A small walking dinosaur toy needs its left front leg, 100,000 a year. The leg is carried by a stub that swings it through 39° while circling at 4 mm radius. The stub ends in a key 8 mm across with three flats, each 2.9 mm from the axis; the key stands 4.3 mm out of its shoulder and has a pilot hole for a 2.6 × 8 mm tapping screw. With the foot fully back the leg stands upright, the floor is 51.5 mm below the stub's axis, and the middle flat faces 19.5° forward of straight up. The body's flank lies 0.5 mm inboard of the shoulder and its recess leaves 13.5 mm above the axis. Outboard of the shoulder 15 mm is free. A child may push the foot fore or aft with 20 N. The leg should look scaly, like the body, and survive drops indoors.

The push makes 20 × 51.5 = 1.03 N·m at the stub, so the leg must be keyed; a screw alone would let it turn. ABS is tough enough for drops and moulds well with a texture.

The leg is a shell with 1.5 mm walls, open toward the body, which hides the upper half of the opening; below the belly, about 28 mm above the floor, the hollow shows from the far side. All scales and toes rise along the pull, so a plain two-part mould releases them. The inner edge stands 0.6 mm off the flank.

A round boss, 11.2 mm across at its open end, holds the socket. The socket copies the three flats with 0.05 mm of play a side and is 4.2 mm deep, so the leg seats on the key's end, not on its shoulder. The flats allow only one position, which keeps the foot's angle right. From outside, a 7 mm well takes the screw's head and leaves a 1.4 mm floor for it to clamp. The gate is under the sole, out of sight.

The model, in CadQuery:

```python
"""Left front leg, drawn as it stands with the foot fully back.

X is forward and Y up from the stub's axis. Z = 0, the seam, is the leg's open inner edge, 0.1 mm outboard of the stub's shoulder;
the leg is drawn toward +Z, as a right one, and then mirrored, so it ends up on the -Z side.
"""

import math
import cadquery as cq

DRAFT = 0.7
SHUT_OFF = 3  # draft on the textured hide
SKIRT, PAST = 1.2, -1.6  # rooms reach past the seam, and what stands in them a little further
FINE_SCALE = 3
SCALE_DEPTH = 0.45
LEG_SCREW = 2.6
LEG_WALL, LEG_AT, LEG_WELL, LEG_SEAT = 1.5, 22.8, 7, 5.6
FRONT_LEG = [
    (-51.5, -4.5, 1.7, 0.6, -1, 2, 2),
    (-51, -7.5, 4.6, 4.5, -1, 2.2, 2.6),
    (-49.8, -11.7, 5.7, 8, -2, 2.3, 2.8),
    (-48.2, -15, 5.4, 9.7, -4, 2.3, 2.8),
    (-45, -15.7, 3.4, 10.2, -6, 2.4, 2.6),
    (-39.5, -14.6, 1.8, 9.8, -6.5, 2.6, 2.9),
    (-33, -13.6, 2.6, 9.8, -5.5, 2.6, 3.2),
    (-27.5, -13.9, 2.2, 9.8, -6, 2.6, 3.2),
    (-20, -14.4, 2.4, 10.1, -6, 2.6, 3.1),
    (-16.5, -14.5, 4.9, 10.4, -5.5, 2.6, 2.9),
    (-11.8, -14.4, 10.6, 11, -3.5, 2.5, 2.9),
    (-6, -13.4, 13.6, 11.3, -1.5, 2.5, 2.8),
    (0.5, -11.9, 14.2, 11.3, 0, 2.5, 2.4),
    (7, -9.2, 11.6, 9.4, 0.5, 2.4, 2.3),
    (11, -5.8, 6.8, 5.8, 0.3, 2.2, 2.2),
    (12.4, -3.2, 3.2, 2.7, 0, 2, 2),
    (12.8, -1.6, 1.4, 0.6, -0.1, 2, 2),
]
FRONT_TOES = [(-10.5 + 4.4 * k, -47.5, 2.6, 3.2, 0.9) for k in range(4)]
CRANK = (0, 50)
THROW, PHASE = 4, 158  # the right crank pin stands aft and a little high
PEG = (CRANK[0], CRANK[1] + 12)
STUB = 8
KEY_FLAT = 2.9
KEY_END = LEG_AT + 4.2


def pairwise(items):
    return list(zip(items, items[1:]))


def running(lengths):
    """The running total of some lengths, from 0."""
    run = [0]
    for length in lengths:
        run.append(run[-1] + length)
    return run


def bisect(run, s):
    """How many entries of a rising list are at or below s."""
    return sum(r <= s for r in run)


def even(rows, step):
    """Rows at even steps, on curves that pass through the given ones and never overshoot them."""
    spans = [math.hypot(b[0] - a[0], max(abs(b[i] - a[i]) for i in (1, 2, 3))) for a, b in pairwise(rows)]
    rates = [[(v - u) / span for u, v in zip(a, b)] for (a, b), span in zip(pairwise(rows), spans)]
    slopes = [rates[0], *([2 * p * q / (p + q) if p * q > 0 else 0 for p, q in zip(a, b)] for a, b in pairwise(rates)), rates[-1]]
    run, count, out = running(spans), round(sum(spans) / step) | 1, []
    for i in range(count + 1):
        s = run[-1] * i / count
        k = min(bisect(run, s), len(spans)) - 1
        t, span = (s - run[k]) / spans[k], spans[k]
        out.append([(1 + 2 * t) * (1 - t) ** 2 * a + t * t * (3 - 2 * t) * b + t * (1 - t) * span * ((1 - t) * p - t * q) for a, b, p, q in zip(rows[k], rows[k + 1], slopes[k], slopes[k + 1])])
    return out


def hollowed(rows, wall):
    """The rows of the room that a wall leaves; thin tips stay solid."""
    fine, out = even(rows, 0.2), []
    for row in fine[::3] + fine[-1:] * bool((len(fine) - 1) % 3):
        near = [(r, math.sqrt(wall**2 - (r[0] - row[0]) ** 2)) for r in fine if abs(r[0] - row[0]) < wall]
        low, high, width = max(r[1] + k for r, k in near), min(r[2] - k for r, k in near), min(r[3] - k for r, k in near)
        if width > 1.3 and high - low > 2.5:
            out.append((row[0], low, high, width, min(max(row[4], low + 1), high - 1), *row[5:]))
    return out


def ease(t):
    t = min(max(t, 0), 1)
    return t * t * (3 - 2 * t)


def arch(row, count, skirt):
    """Even points over a row's section, which leans in by the draft: across, depth, distance from the widest line."""
    _, low, high, width, mid, *powers = row
    fine = []
    for end, power, turns in zip((low, high), powers, (range(40), range(40, -1, -1))):
        lean = min(math.tan(math.radians(SHUT_OFF)) * width / abs(end - mid), 0.4)
        for k in turns:
            up, out = math.sin(k * math.pi / 80) ** (2 / power), abs(math.cos(k * math.pi / 80)) ** (2 / power)
            fine.append((mid + (end - mid) * out * (1 - up * lean), (width + skirt) * up - skirt))
    run = running(math.dist(a, b) for a, b in pairwise(fine))
    for j in range(count + 1):
        s = run[-1] * j / count
        k = min(bisect(run, s), len(fine) - 1) - 1
        t = (s - run[k]) / (run[k + 1] - run[k])
        across, depth = (a + (b - a) * t for a, b in zip(fine[k], fine[k + 1]))
        yield across, depth, s - run[40]


def sculpt(rows, step, count, relief=None, skirt=0):
    """A half body lofted through its rows, standing on the seam or a skirt past it. The relief rises along the pull, so it draws."""

    def section(row):
        points = []
        for x, depth, arc in arch(row, count, skirt):
            h = row[0]
            points.append(cq.Vector(x, h, depth + (relief(x, h, arc) * ease(depth / 3) if relief else 0)))
        return cq.Wire.assembleEdges([cq.Edge.makeSpline(points, parameters=list(range(count + 1)))])

    def between(a, b):
        return [section([u + (v - u) * share for u, v in zip(a, b)]) for share in (0.2, 0.5)]

    # an even number of sections, closer at the ends, keeps a panel free of ripples
    rows = even(rows, step)
    sections = [section(row) for row in rows]
    sections = [sections[0], *between(rows[0], rows[1]), *sections[1:-1], *between(rows[-1], rows[-2])[::-1], sections[-1]]
    skin = cq.Workplane(obj=cq.Solid.makeLoft(sections)).faces("%BSPLINE").val()
    rim, arches = [], []
    for edge in skin.Edges():
        (rim if abs(edge.positionAt(0.5).z + skirt) < 1e-4 else arches).append(edge)
    lids = [cq.Edge.makeLine(end.endPoint(), end.startPoint()) for end in arches]
    ends = [cq.Face.makeFromWires(cq.Wire.assembleEdges([end, lid])) for end, lid in zip(arches, lids)]
    base = cq.Face.makeFromWires(cq.Wire.assembleEdges(rim + lids))
    return cq.Workplane(obj=cq.Solid.makeSolid(cq.Shell.makeShell([skin, *ends, base])))


def scales(u, v, size):
    """Pebble scales with grooves between them, on an uneven honeycomb."""
    u, v = u / size, v / size
    cells = [(round(u) + i, round(v / 0.87) + j) for i in (-2, -1, 0, 1) for j in (-1, 0, 1)]
    near = sorted(math.hypot(i + j % 2 / 2 + math.sin(7 * i * i + 13 * j) / 5 - u, 0.87 * j + math.sin(11 * j * j + 17 * i) / 5 - v) for i, j in cells)
    return SCALE_DEPTH * (ease(0.15 + (near[1] - near[0]) * 1.5) - 0.6)


def swell(x, h, swellings):
    return sum(rise * ease(1 - math.hypot((x - a) / length, (h - b) / height)) for a, b, length, height, rise in swellings)


def post(d, start, end, draft=DRAFT):
    """A round boss or hole along Z, d across at start and wider toward end."""
    height = end - start
    return cq.Solid.makeCone(d / 2, d / 2 + height * math.tan(math.radians(draft)), height, cq.Vector(0, 0, start), cq.Vector(0, 0, 1))


def toward(a, b):
    return math.degrees(math.atan2(b[1] - a[1], b[0] - a[0]))


def polar(centre, radius, angle):
    return centre[0] + radius * math.cos(math.radians(angle)), centre[1] + radius * math.sin(math.radians(angle))


RIGHT_CARRIER = toward(polar(CRANK, THROW, PHASE), PEG)


def key(start, length, grow=0):
    """Three flats that key a leg to its carrier or rocker, one way only; the round side faces -Y."""
    flats = (
        cq.Workplane("XY", origin=(0, 0, start))
        .center(0, KEY_FLAT + grow - STUB / 2)
        .rect(2 * (KEY_FLAT + grow), STUB)
        .extrude(length)
    )
    return cq.Workplane("XY", origin=(0, 0, start)).circle(STUB / 2 + grow).extrude(length).intersect(flats)


# The outside and the room of a leg, drawn toward the right.
outside = sculpt(
    FRONT_LEG, 0.7, 56, lambda x, h, arc: 0.6 * scales(arc, h, FINE_SCALE) + swell(x, h, FRONT_TOES)
).cut(post(LEG_WELL, LEG_SEAT, 14, 1.5))

room = (
    sculpt(hollowed(FRONT_LEG, LEG_WALL), 1.2, 24, skirt=SKIRT)
    .cut(post(STUB + 3.2, PAST, 14))
    .union(key(-1, KEY_END - LEG_AT + 1, 0.05).rotate((0, 0, 0), (0, 0, 1), RIGHT_CARRIER - 90))
    .union(cq.Workplane("XY").circle((LEG_SCREW + 0.2) / 2).extrude(LEG_SEAT + 0.5))
)

shell = outside.cut(room)

result = shell.mirror("XY")
```
